- Function: holds a needle head over a microplate. It rests by its own weight, gives way upward when a needle touches, and can be swung up by hand.
- Datum: hinge axis, x forward, z up, y from the middle plane, in mm.
- Hinge: 4 mm pin through a 28 wide saddle, with a 0.8 washer on each side. The saddle fills x -6 to 15.5, up to z 7.
- Support: an M4 screw's tip at x 53, z 7, in a 24 wide block.
- Head: 98 wide, x 168 to 187, top at z 7. Two M4 thumb screws at x 175, y ±14. It must come off and return square.
- Raised 105 degrees, the arm leans on two 5.5 mm screw heads on the saddle's sides, at x 8.8, z -10.6.
- Behind the saddle stands the fixed lift bracket, a plate that fills x -19 to -16 and y -33 to 24. Its top is at z 15, or at z 40 when the saddle is at its lowest, 25 mm down.
- Load: a hand pressing on the head with 50 N at x 177.5, y 0.
- Its weight rests on the needles, so it should be light. Salt buffer.
- Yearly need: 1,500.

A light, stiff cantilever calls for a channel. It is cut and folded from 2 mm aluminium 5052, which bends without cracking and resists salt. The channel is 33.6 mm wide and 16 mm high; its flanges become the hinge cheeks.

The web is left out over the saddle, whose top it would strike as the arm swings up; it starts at x 45, to clear the lift bracket too, whose top comes to x 43.6 along the raised arm when the saddle is at its lowest. Between there and the pin two strips 11.5 mm high carry everything. With 50 N on the head the pin pulls with 50 x 124.5 / 53 = 117 N, and the strips see 117 x 45 / 88 = 60 MPa, against about 190 MPa yield.

Behind the pin the cheeks run on 14 mm as tails, which land on the stop screws at 105 degrees.

At the front the flanges end square at x 168 and bear on the head's rear face, which keeps it straight. A 42 mm wide tongue lies on the head, with 4.2 mm holes for the thumb screws. The hinge holes are reamed together to 4.05 mm.

The model, in build123d:

```python
"""Arm. The brief's datum, the hinge axis in the middle plane, lies here at x 25, y 59, z 151."""

from collections import namedtuple
from build123d import *

RIGHT = (0, 1, 0)
CUT = Mode.SUBTRACT
THREAD_PITCH = {3: 0.5, 4: 0.7, 6: 1}
DEPTH = 366
PLATE_Y = 59
ARM_T = 2
SADDLE_HALF = 14
SADDLE_Z = (78, 158)
HINGE_X = 25
HINGE_Z = 151
HINGE_D = 4
HINGE_WASHER_T = 0.8
ARM_DROP = 7
ARM_WEB_X = (70, 207)
TAIL_L, TAIL_DROP, ARM_END_W = 14, 3, 42
HEAD_X = (193, 212)
THUMB_SCREWS = [(200, PLATE_Y + y) for y in (-14, 14)]
Bore = namedtuple("Bore", "at along d depth tap ream flat", defaults=(0, 0, False))
Fold = namedtuple("Fold", "line t plane length")


def about(middle, size):
    return middle - size / 2, middle + size / 2


def block(x, y, z, r=0, taper=0):
    """A block between limits, x and y taken at z[0]. It narrows toward z[1], which may lie below."""
    with BuildPart() as solid:
        with BuildSketch():
            RectangleRounded(x[1] - x[0], y[1] - y[0], r) if r else Rectangle(x[1] - x[0], y[1] - y[0])
        extrude(amount=abs(z[1] - z[0]), taper=taper)
    return Location((sum(x) / 2, sum(y) / 2, z[0]), (180 * (z[1] < z[0]), 0, 0)) * solid.part


def bent(line, t, plane, length):
    with BuildPart() as solid:
        with BuildSketch(plane):
            with BuildLine():
                FilletPolyline(*line, radius=2 * t)
                offset(amount=t, side=Side.LEFT)
            make_face()
        extrude(amount=length)
    return solid.part


def drilled(bores):
    cuts = [(b, b.ream or b.d - bool(b.tap) * THREAD_PITCH.get(b.d, 0), b.depth) for b in bores] + [(b, b.d, b.tap) for b in bores if b.tap]
    return [Solid.make_cylinder(d / 2, depth, Plane(origin=b.at, z_dir=b.along)) for b, d, depth in cuts]


ARM_HALF, ARM_TOP = SADDLE_HALF + HINGE_WASHER_T + ARM_T, SADDLE_Z[1] + ARM_T
ARM_X, ARM_Y, ARM_LOW = HINGE_X - TAIL_L, about(PLATE_Y, 2 * ARM_HALF), HINGE_Z - ARM_DROP
ARM_FOLD = Fold([(ARM_Y[1], ARM_LOW), (ARM_Y[1], ARM_TOP), (ARM_Y[0], ARM_TOP), (ARM_Y[0], ARM_LOW)], ARM_T, Plane.YZ.offset(ARM_X), HEAD_X[0] + ARM_T - ARM_X)
ARM_BORES = [Bore((HINGE_X, PLATE_Y - ARM_HALF, HINGE_Z), RIGHT, 3.9, 2 * ARM_HALF, ream=HINGE_D + 0.05)]

(left, right), low, fold = ARM_Y, ARM_LOW, 2 * ARM_T + 0.5
with BuildPart() as arm:
    add(bent(*ARM_FOLD))
    add(block((0, ARM_WEB_X[0]), (left, right), (ARM_TOP - fold, ARM_TOP)), mode=CUT)
    add(block((0, HINGE_X - ARM_DROP), (left, right), (low, HINGE_Z - TAIL_DROP)), mode=CUT)
    for y in ((left, left + fold), (right - fold, right)):  # the flanges' ends locate the head
        add(block((HEAD_X[0], DEPTH), y, (low, ARM_TOP)), mode=CUT)
    add(block((HEAD_X[0] + ARM_T, ARM_WEB_X[1]), about(PLATE_Y, ARM_END_W), (ARM_TOP - ARM_T, ARM_TOP)))
    with Locations(*[(x, y, ARM_TOP) for x, y in THUMB_SCREWS]):
        Hole(2.1)
    add(drilled(ARM_BORES), mode=CUT)

result = arm.part
```
